In a robot's wrist this hollow spindle carries a bevel gear and is driven by a tube from behind. Distances are back from the point where the gear axes cross.

- Bevel gear: bore 22 mm, 3 mm keyway, back at 48 mm, then a 0.3 mm shim.
- Two open ball bearings 25 × 47 × 12, at 48.3–60.3 and 100.3–112.3 mm, with a spacer between.
- Shaft seal 38 × 50 × 7 at 160–167 mm, slipped on from the front.
- Drive tube: 30.03 mm outside, entering from the rear at 180 up to 145 mm, drilled for two 4 mm pins at 174.
- A 10 mm shaft runs through at up to 5,400 rpm, in a needle sleeve 10 × 14 × 10 and a seal 10 × 14 × 3 at the front, and a bearing 10 × 26 × 8 at 137–145 mm with a circlip before it.
- Nothing nearer than 22.5 mm.
- 8.8 N m, 3,440 rpm, in oil. 1,500 a year.

The outside steps up from front to rear, 22, 25, 31 and 38 mm, so that gear, bearings and spacer all go on from the front against one shoulder at 112.3 mm. A cone behind it opens the seal's lip as that goes on.

The seal's track runs at π × 0.038 × 3,440 / 60 = 6.8 m/s, so I use 42CrMo4, hardened and ground. The spindle is turned and bored from both ends.

The front bore, 13.99 mm, grips the needle sleeve with the small seal behind it. The rear bore is 30 mm and 35 mm deep for the drive tube. At its floor a 26.02 mm seat takes the inner shaft's bearing, which the tube's end shuts in, and a recess 22 mm wide clears the circlip. Between the two bores 11 mm is left open, which leaves a 7 mm wall under the bearings.

Two cross holes take the pins that lock the tube.

CAD program (build123d, mm):

```python
"""A5 spindle. The gear axes cross at the origin and z runs forward, so distances back from there are negative z.
The A5 shaft is the drive tube, and the A6 shaft is the 10 mm shaft that runs through."""

import math
from typing import NamedTuple
from build123d import *

FOREARM = 860  # from the robot's elbow axis, where the A5 shaft's lengths start, to the point where the gear axes cross
WAYS = {"+X": (1, 0, 0), "-X": (-1, 0, 0), "+Y": (0, 1, 0), "-Y": (0, -1, 0), "+Z": (0, 0, 1), "-Z": (0, 0, -1)}


def facing(way, x=0, y=0, z=0, across=None):
    """A plane through x, y, z that looks that way."""
    return Plane((x, y, z), x_dir=WAYS[across or ("+Y" if "X" in way else "+X")], z_dir=WAYS[way])


def polar(r, angle, x=0, y=0):
    return x + r * math.cos(math.radians(angle)), y + r * math.sin(math.radians(angle))


CENTRE = [(0, 0)]
PITCH = {3: 0.5, 4: 0.7, 5: 0.8, 6: 1, 8: 1.25, 10: 1.5, 12: 1.75, 16: 2, 20: 2.5}
CORE_DRILL = {3: 2.5, 4: 3.3, 5: 4.2, 6: 5, 8: 6.8, 10: 8.5, 12: 10.2, 16: 14}
KEYS = {3: (1.8, 1.4, 3), 5: (3, 2.3, 5), 6: (3.5, 2.8, 6), 8: (4, 3.3, 7)}  # DIN 6885: width: depth in the shaft, in the hub, height
WRIST_KEY = 3
SHORT_KEY = 10
BEARINGS = {"6008": (40, 68, 15), "6908": (40, 62, 12), "6808": (40, 52, 7), "6906": (30, 47, 9), "6005": (25, 47, 12), "6000": (10, 26, 8), "6800": (10, 19, 5), "6200": (10, 30, 9)}
BEARINGS["6200 open"] = BEARINGS["6200"]
NEEDLES = (10, 14, 10)  # HK1010
SEALS = {"Cable tube seal": (60, 75, 8), "Spindle seal": (38, 50, 7), "Cross shaft seal": (14, 30, 7), "A6 shaft seal": (10, 14, 3)}  # DIN 3760
SHIM = 0.3
TIGHT = 0.01
SLIDING = 0.02
HOUSINGS = {number: od + (SLIDING if number in ("6008", "6808", "6906", "6005", "6000", "6200", "6200 open") else -TIGHT) for number, (_, od, _) in BEARINGS.items()}  # these are tight on their shafts, and slide in their bores
LEAD = 0.6  # lead-in chamfer of seats
MOTOR_PILOT = 3
ARM_REAR = -59
RING_LIP = (43, 1)
FLOAT = 2  # the room that the bearing at the A5 shaft's rear end has to slide each way
RING_FLOOR = ARM_REAR + MOTOR_PILOT + 0.5
REAR_BEARING_X = RING_FLOOR + RING_LIP[1] + FLOAT
A5_SHAFT = (30, 24, REAR_BEARING_X, 715)


class Bevel(NamedTuple):
    module: float
    teeth: int
    face: float
    bore: float
    hub: float
    back: float  # mounting distance
    hand: int  # of the spiral: 1 is right


SPINDLE_BEVEL = Bevel(1.5, 28, 8, 22, 32, 48, -1)
NECK_SPACER, NECK_FRONT = 40, -SPINDLE_BEVEL.back - SHIM
NECK_BEARINGS = (NECK_FRONT - BEARINGS["6005"][2], NECK_FRONT - 2 * BEARINGS["6005"][2] - NECK_SPACER)  # their rear faces
SPINDLE_NOSE, SPINDLE_REAR, SPINDLE_BORE, SPINDLE_KEY, SPINDLE_PINS = -23, -180, 11, -42.5, -174
THRUST_BEARING = A5_SHAFT[3] - FOREARM  # the A5 shaft's end shuts it in


def hull(plane, circles, inset=0):
    """The outline that a band takes round circles (u, v, r)."""
    circles = [(u, v, r - inset) for u, v, r in circles]
    if len(circles) == 1:
        return Wire([Edge.make_circle(circles[0][2], plane.shift_origin(plane.from_local_coords(circles[0][:2])))])
    mu, mv = (sum(c[i] for c in circles) / len(circles) for i in (0, 1))
    circles.sort(key=lambda c: (math.atan2(c[1] - mv, c[0] - mu) + 0.001) % math.tau)
    pairs = list(zip(circles, circles[1:] + circles[:1]))
    normals = [math.degrees(math.atan2(b[1] - a[1], b[0] - a[0]) - math.acos((a[2] - b[2]) / math.dist(a[:2], b[:2]))) for a, b in pairs]
    on = lambda c, angle: plane.from_local_coords(polar(c[2], angle, c[0], c[1]))
    edges = []
    for k, (a, b) in enumerate(pairs):
        edges.append(Edge.make_three_point_arc(on(a, normals[k - 1]), on(a, normals[k - 1] + (normals[k] - normals[k - 1]) % 360 / 2), on(a, normals[k])))
        edges.append(Edge.make_line(on(a, normals[k]), on(b, normals[k])))
    return Wire(edges)


def prism(plane, circles, z0, z1):
    return Solid.extrude(Face(hull(plane.offset(z0), circles)), plane.z_dir * (z1 - z0))


def chain(points, place):
    """A closed outline: straight from point to point, and a smooth curve through the points of an inner list."""
    runs = [[place(p) for p in (run if isinstance(run, list) else [run])] for run in points]
    edges = []
    for run, after in zip(runs, runs[1:] + runs[:1]):
        edges += [Edge.make_spline(run)] if len(run) > 1 else []
        edges += [Edge.make_line(run[-1], after[0])] if (run[-1] - after[0]).length > 1e-6 else []
    return Wire(edges)


def half_section(profile, plane=Plane.XY):
    """The sketch (radius, height) of a body that is round about the plane's normal."""
    return Face(chain(profile, lambda p: plane.from_local_coords((p[0], 0, p[1]))))


def normal(plane):
    return Axis(plane.origin, plane.z_dir)


def turned(plane, profile):
    return Solid.revolve(half_section(profile, plane), 360, normal(plane))


def shaft_key(d, key, length, z):
    """A key as it lies in a shaft, with its middle at z; the shaft's keyway has the same shape."""
    return prism(facing("+X", z=z), [(0, s * (length - key) / 2, key / 2) for s in (1, -1)], d / 2 - KEYS[key][0], d / 2 - KEYS[key][0] + KEYS[key][2])


class Holes(NamedTuple):
    """Holes to a depth: "drill", "ream", "tap" (blind) or "tap through"."""
    name: str
    face: Plane
    at: list
    d: float
    depth: float
    kind: str = "drill"
    pitch: float = 0  # of a fine thread
    top: float = 0  # how far the metal may stand above the face
    sink: float = 0  # diameter of a countersink

    @property
    def lead(self):
        return self.pitch or PITCH[self.d]

    @property
    def drill(self):
        return self.d if "tap" not in self.kind else self.d - self.pitch if self.pitch else CORE_DRILL[self.d]

    @property
    def drill_depth(self):
        return self.depth + 2 * self.lead if self.kind == "tap" else self.depth

    def solids(self):
        core = [(self.drill / 2, -self.depth), (self.drill / 2, -self.drill_depth)] if self.kind == "tap" else []
        mouth = [(self.sink / 2 + self.top, self.top), (self.d / 2, (self.d - self.sink) / 2)] if self.sink else [(self.d / 2, self.top)]
        profile = [(0, self.top), *mouth, (self.d / 2, -self.depth), *core, (0, -self.drill_depth)]
        return [turned(self.face.shift_origin(self.face.from_local_coords(p)), profile) for p in self.at]

    def threads(self):
        return [{"male": False, "d": self.d, "pitch": self.lead, "from": self.face.from_local_coords((*p, 0)), "to": self.face.from_local_coords((*p, -self.depth))} for p in self.at]


def machine(cuts):
    """Takes the features off the piece that is being built."""
    for cut in cuts:
        add(cut.solids(), mode=Mode.SUBTRACT)


def stretch(d, z0, z1):
    return [(d / 2, z0), (d / 2, z1)]


def pin_holes(d, z, depth):
    """For the two spring pins that lock the A5 shaft in its spindle."""
    return [Holes("pin", facing(way, 0, s * d / 2, z), CENTRE, SPRING_PIN[0], depth, top=0.6) for way, s in (("+Y", 1), ("-Y", -1))]


SPRING_PIN = (4, 8)
SPINDLE_PIN_HOLES = pin_holes(SEALS["Spindle seal"][0], SPINDLE_PINS, 5)


def spindle_outside():
    """From its nose back: the seats of the bevel and the two bearings, their shoulder, and the land of the seal."""
    nose, journal, head, shoulder = (SPINDLE_BEVEL.bore + TIGHT) / 2, (BEARINGS["6005"][0] + TIGHT) / 2, SEALS["Spindle seal"][0] / 2, NECK_BEARINGS[1]
    return [(nose - 0.5, SPINDLE_NOSE), (nose, SPINDLE_NOSE - 1), (nose, NECK_FRONT - 0.5), (journal - 0.5, NECK_FRONT - 0.5), (journal, NECK_FRONT - 1.5), (journal, shoulder),
            (15.5, shoulder), (15.5, shoulder - 2), (head - 1.5, shoulder - 2), (head, shoulder - 6), (head, SPINDLE_REAR + 0.5), (head - 0.5, SPINDLE_REAR)]


def spindle_bores():
    """Each from its mouth inward: for the A6 shaft's needles and seal; for the A5 shaft, the A6 shaft's thrust bearing and its circlip."""
    needles, floor = NEEDLES[1] / 2 - TIGHT / 2, SPINDLE_NOSE - NEEDLES[2] - SEALS["A6 shaft seal"][2]
    tube, seat = A5_SHAFT[0] / 2, THRUST_BEARING + BEARINGS["6000"][2]
    return ([(needles + LEAD, SPINDLE_NOSE), (needles, SPINDLE_NOSE - LEAD), (needles, floor), (SPINDLE_BORE / 2, floor)],
            [(tube + LEAD, SPINDLE_REAR), (tube, SPINDLE_REAR + LEAD), (tube, THRUST_BEARING), *stretch(HOUSINGS["6000"], THRUST_BEARING, seat), *stretch(22, seat, seat + 3), (SPINDLE_BORE / 2, seat + 3)])


front, rear = spindle_bores()
with BuildPart() as spindle:
    revolve(half_section([*spindle_outside(), *rear, *front[::-1]]), Axis.Z)
    add(shaft_key(SPINDLE_BEVEL.bore, WRIST_KEY, SHORT_KEY, SPINDLE_KEY), mode=Mode.SUBTRACT)
    machine(SPINDLE_PIN_HOLES)

result = spindle.part
```
